The middle section of a sub-micro servo carries its motor, potentiometer and gear axle, and is clamped between a cover at z = 6.4 and a top case at z = 14.8 by four 1.0 screws at x = ±4.3, y = ±10.4 (mm; z from the servo's base, x and y from its centre). From below come the motor (y = −5.65, 10 across, 8 over flats, 3.6 front boss) and the potentiometer (y = 6.0, 8.6 across, 2.6 bush, 1.0 peg at x = −3.0), both with their front faces at z = 12.75; above, a 1.0 axle at y = 0.15 has its foot at z = 11.9 and enters the top case by 1.4, a 10.0 wheel (gear 1) turns on it from z = 13.9 and a 9.62 wheel (gear 2) on the potentiometer's shaft from z = 14.7, and a 3.3 × 1.1 lead leaves at the rear on the lower seam. The bush takes about 25 N sideways at stall, the body must enter a 24 × 12 opening, and 50,000 are needed a year.

Parts arrive from both sides, so the piece is a tube with a deck across it, moulded in ABS with half a degree of draft. The deck is 1.05 thick and sunk 1.0 below the upper seam.

Side walls are 1.0. Beside the 10.0 wheel they are hollowed to 0.57, because the 11.5 wide body leaves no more.

Crush ribs grip the motor's flats and the potentiometer's rim, so ordinary moulding scatter still gives a tight fit. The deck holds the motor's boss and the potentiometer's bush with 0.03 of interference and takes their side loads.

The axle stands in a blind seat 2.0 deep, in a web between motor and potentiometer, with 0.01 of interference as drawn. A seat moulded 0.035 over size leaves 0.025 of play instead: the axle still stands in it but can drop out, so the case stays upright until the top case is on. Three ridges rise 2.2 above the seam, so they guide the top case before the axle enters it by 1.4.

The rear notch is 0.9 high and pinches the 1.1 lead by 0.2.

The part in build123d (millimetres):

```python
"""Middle case."""

import math
from collections import namedtuple
from build123d import *

slip = 0.05
free_play = 0.1
tight, press = 0.03, 0.1  # interference on a plain face, and on crush ribs
crush_r, crush_ribs = 0.4, 6
case_l = 23.6
case_w = 11.5
corner_r = 1.0
draft_angle = 0.5
wall, plate_t = 1.0, 1.05  # side walls; end walls
deck_t = 1.05
low_seam, top_seam, seam_break = 6.4, 14.8, 0.15  # the upper seam lies at the underside of the top case's mounting tabs
deck_z = 13.8  # the gear deck is sunk below the upper seam
deck_under = deck_z - deck_t
pilot_h, pilot_play, pilot_lead_in = 0.7, 0.05, 0.3  # tongues and ridges that locate the cover and the top case
tongue_t, tongue_l = 0.62, 0.7
ridge_t, ridge_l, ridge_h, ridge_y, waist_ridge_l = 1.0, 4.0, 2.2, -6.4, 1.4
lead_in, inside_r = 0.15, 0.3
screw_x, screw_y = 4.3, 10.4
screw_hole_d = 1.1
post_r = 1.5
output_y = 6.0
centres, motor_centres = 5.85, 5.8
pin_y = output_y - centres
motor_y = pin_y - motor_centres
Stage = namedtuple("Stage", "centres module pinion_teeth pinion_shift pinion_d wheel_teeth wheel_shift wheel_d face")
stage_1 = Stage(motor_centres, 0.195, 9, 0.85, 2.38, 51, -1.1, 10.0, 0.55)
stage_2 = Stage(centres, 0.23, 10, 0.72, 3.0, 40, -0.26, 9.62, 0.85)
gear_gap = 0.25
wheel_room = 0.1  # round the wheels' tips; the walls are hollowed for it
gate_r = 2.8
gate_room = 0.4
gate_track_w = 1.0
gear_1_z = deck_z + free_play
gear_2_z = gear_1_z + stage_1.face + gear_gap
pin_d = 1.0
pin_seat_l = 2.0
pin_press = 0.01
pin_boss_d = 2.2
motor_d = 10.0
motor_flats = 8.0
motor_edge = 0.55
motor_boss_d = 3.6
guide_w, guide_t, guide_l, guide_pitch = 1.3, 1.0, 5.0, 4.2  # the front pair runs into the ribs beside the posts
pot_d = 8.6
pot_seat_h = 2.0
pot_bush_d, pot_peg_d, pot_peg_x = 2.6, 1.0, -3.0
core_d = 1.1
notch_w, notch_h = 3 * core_d + 0.1, 0.9  # the notch pinches the lead by 0.2 against the cover
on_floor = (Align.CENTER, Align.CENTER, Align.MIN)
lean = math.tan(math.radians(draft_angle))
corners = [(sx * screw_x, sy * screw_y) for sx in (-1, 1) for sy in (-1, 1)]


def level(z):
    return Plane.XY.offset(z)


def case_outline(z, inset=0.0):
    """The case's section at height z, drawn in by inset."""
    with BuildSketch(level(z)) as outline:
        RectangleRounded(case_w - 2 * inset, case_l - 2 * inset, max(corner_r - inset, 0.2))
    return outline.sketch


def case_room(z, depth, post=post_r):
    """The drafted room behind an open end at height z, with a screw post in each corner. A negative depth goes down."""
    way = math.copysign(1, depth)
    with BuildPart() as room:
        with BuildSketch(Plane((0, 0, z), x_dir=(1, 0, 0), z_dir=(0, 0, way))):
            Rectangle(case_w - 2 * wall, case_l - 2 * plate_t)
        extrude(amount=abs(depth), taper=draft_angle)
        fillet(room.edges().group_by(Axis.Z)[-1 if depth > 0 else 0], inside_r)
        reach = abs(depth) + 2 * lead_in
        radii = (post, post + lean * reach)[::int(way)]
        with Locations(*[(x, y, min(z, z + depth) - lead_in) for x, y in corners]):
            Cone(*radii, reach, align=on_floor, mode=Mode.SUBTRACT)
    return room.part


def sector(z, r_in, r_out, middle, half_angle, centre=(0, 0)):
    """A piece of a ring at height z."""
    with BuildSketch(Plane((*centre, z))) as piece:
        with BuildLine():
            outer = CenterArc((0, 0), r_out, middle - half_angle, 2 * half_angle)
            inner = CenterArc((0, 0), r_in, middle - half_angle, 2 * half_angle)
            Line(outer @ 0, inner @ 0)
            Line(outer @ 1, inner @ 1)
        make_face()
    return piece.sketch


def ribbed_seat(z, d):
    """The section of a seat on the output axis, whose crush ribs grip a part of diameter d."""
    with BuildSketch(Plane((0, output_y, z))) as seat:
        Circle((d + slip) / 2)
        with PolarLocations((d - press) / 2 + crush_r, crush_ribs, start_angle=30):
            Circle(crush_r, mode=Mode.SUBTRACT)
    return seat.sketch


def wheel_well(y, r, z, depth):
    """The drafted room of radius r for a wheel, behind an open end at height z. A negative depth goes down."""
    with BuildPart() as well:
        with BuildSketch(Plane((0, y, z), x_dir=(1, 0, 0), z_dir=(0, 0, math.copysign(1, depth)))):
            Circle(r + lean * abs(depth))
        extrude(amount=abs(depth), taper=draft_angle)
    return well.part


def motor_room(z, depth):
    """What the motor's can needs of the two front posts, behind an open end at height z. A negative depth goes down."""
    with BuildPart() as room:
        with BuildSketch(Plane((0, motor_y, z), x_dir=(1, 0, 0), z_dir=(0, 0, math.copysign(1, depth)))):
            Circle(motor_d / 2 + slip + lean * abs(depth))
            Rectangle(motor_flats + 0.4, motor_d - 0.8, mode=Mode.INTERSECT)
        extrude(amount=abs(depth), taper=draft_angle)
    return room.part


inner_x, inner_y = case_w / 2 - wall - pilot_play, case_l / 2 - plate_t - pilot_play
tongue_y = screw_y - post_r - pilot_play - tongue_l / 2
web_y = motor_y + motor_d / 2
under_deck = Plane((0, 0, deck_under), x_dir=(1, 0, 0), z_dir=(0, 0, -1))
# Place, thickness along X and Y, and height: three tall ridges at the front, two low ones between the wheels
ridges = [((0, ridge_t / 2 - inner_y), ridge_l, ridge_t, ridge_h)]
for side in (-1, 1):
    x = side * (inner_x - ridge_t / 2)
    ridges += [((x, ridge_y), ridge_t, ridge_l, ridge_h), ((x, pin_y + centres / 2), ridge_t, waist_ridge_l, pilot_h)]
with BuildPart() as middle:
    extrude(case_outline(low_seam), amount=top_seam - low_seam, taper=draft_angle)
    chamfer(middle.edges().group_by(Axis.Z)[0], seam_break)
    add(case_room(low_seam, deck_under - low_seam), mode=Mode.SUBTRACT)
    add(motor_room(low_seam, deck_under - motor_edge / 2 - low_seam), mode=Mode.SUBTRACT)
    add(case_room(top_seam, deck_z - top_seam), mode=Mode.SUBTRACT)
    # Ribs beside the posts run on as tongues into the cover
    with BuildSketch(under_deck):
        with GridLocations(motor_flats + wall, 2 * tongue_y + 0.4, 2, 2):
            Rectangle(wall, tongue_l + 0.6)
    extrude(amount=deck_under - low_seam, taper=draft_angle)
    with BuildSketch(level(low_seam)):
        with GridLocations(2 * inner_x - tongue_t, 2 * tongue_y, 2, 2):
            Rectangle(tongue_t, tongue_l)
    extrude(amount=-pilot_h)
    chamfer(middle.edges().group_by(Axis.Z)[0], 0.2)
    # Ridges enter the top case; the tall ones guide it before the gear pin meets its hole
    for spot, size_x, size_y, height in ridges:
        with BuildSketch(Plane((*spot, deck_z))):
            Rectangle(size_x + 0.4, size_y + 0.4)
        extrude(amount=top_seam - deck_z)
        with BuildSketch(Plane((*spot, top_seam))):
            Rectangle(size_x, size_y)
        extrude(amount=height)
        chamfer(middle.edges(Select.LAST).group_by(Axis.Z)[-1], pilot_lead_in)
    # Room for the wheels of gears 1 and 2
    ridge_top = top_seam + pilot_h
    for y, stage, floor_z in ((pin_y, stage_1, deck_z), (output_y, stage_2, gear_2_z - gear_gap)):
        add(wheel_well(y, stage.wheel_d / 2 + wheel_room, ridge_top, floor_z - ridge_top), mode=Mode.SUBTRACT)
    # Track for the stub of gear 1's gate
    with BuildSketch(Plane((0, pin_y, deck_z))):
        Circle(gate_r + gate_track_w / 2)
        Circle(gate_r - gate_track_w / 2, mode=Mode.SUBTRACT)
    extrude(amount=-gate_room, mode=Mode.SUBTRACT)
    # Crush ribs grip the motor's flats and take its torque; a fifth presses it toward the web
    with BuildSketch(under_deck):
        with Locations((0, -motor_y)):
            with GridLocations(motor_flats - press + guide_w, guide_pitch, 2, 2):
                Rectangle(guide_w, guide_t)
            with Locations((0, motor_d / 2 - tight)):
                Rectangle(guide_t, guide_t, align=(Align.CENTER, Align.MIN))
    extrude(amount=guide_l, taper=draft_angle)
    # Seat of the potentiometer, and the web that holds the gear pin
    with BuildSketch(level(deck_under)):
        with Locations((0, output_y)):
            Circle(pot_d / 2 + wall)
            Rectangle(case_w, case_l, align=(Align.CENTER, Align.MIN))
        with Locations((0, web_y)):
            Rectangle(pin_boss_d, pin_boss_d, align=(Align.CENTER, Align.MIN))
        Rectangle(case_w - 1.5 * wall, case_l - 1.5 * wall, mode=Mode.INTERSECT)
    extrude(amount=-pot_seat_h)
    with BuildSketch(Plane.YZ):
        reach = motor_edge - free_play
        Polygon((web_y, deck_under), (web_y - reach, deck_under), (web_y, deck_under - reach), align=None)
    extrude(amount=pin_boss_d / 2, both=True)
    extrude(ribbed_seat(deck_under, pot_d), amount=-pot_seat_h, mode=Mode.SUBTRACT)
    with Locations((0, output_y, deck_under - pot_seat_h)):
        Cone(pot_d / 2 + lead_in, pot_d / 2 - lead_in, 0.3, align=on_floor, mode=Mode.SUBTRACT)
    # Thrust faces: a boss for gear 1, and a horseshoe for gear 2 that stands clear of gear 1
    with Locations((0, pin_y, deck_z)):
        Cylinder(pin_boss_d / 2, gear_1_z - deck_z, align=on_floor)
    extrude(sector(deck_z, pot_bush_d / 2 - 0.2, pot_bush_d / 2 + 0.85, 90, 110, (0, output_y)), amount=gear_2_z - deck_z)
    # The deck grips the motor's boss and the potentiometer's bush, and so takes the side loads of both shafts
    for y, d in ((motor_y, motor_boss_d), (output_y, pot_bush_d)):
        with Locations(Plane((0, y, deck_under), z_dir=(0, 0, -1))):
            CounterSinkHole((d - tight) / 2, d / 2 + lead_in, gear_2_z - deck_under, 90)
    with Locations((pot_peg_x, output_y, deck_z)):
        Hole((pot_peg_d + free_play) / 2, deck_t)
    # Seat of the gear pin: as drawn a light press, which ABS bears for good; in a seat moulded over size the pin only stands loose until the top case shuts it in
    with Locations((0, pin_y, gear_1_z)):
        CounterSinkHole((pin_d - pin_press) / 2, pin_d / 2 + lead_in, pin_seat_l, 90)
    with Locations(*[(x, y, low_seam) for x, y in corners]):
        Cone(screw_hole_d / 2 + lean * (top_seam - low_seam), screw_hole_d / 2, top_seam - low_seam, align=on_floor, mode=Mode.SUBTRACT)
    # Notch for the lead
    with Locations((0, case_l / 2, low_seam)):
        Box(notch_w, 3 * wall, notch_h, align=on_floor, mode=Mode.SUBTRACT)

result = middle.part
```
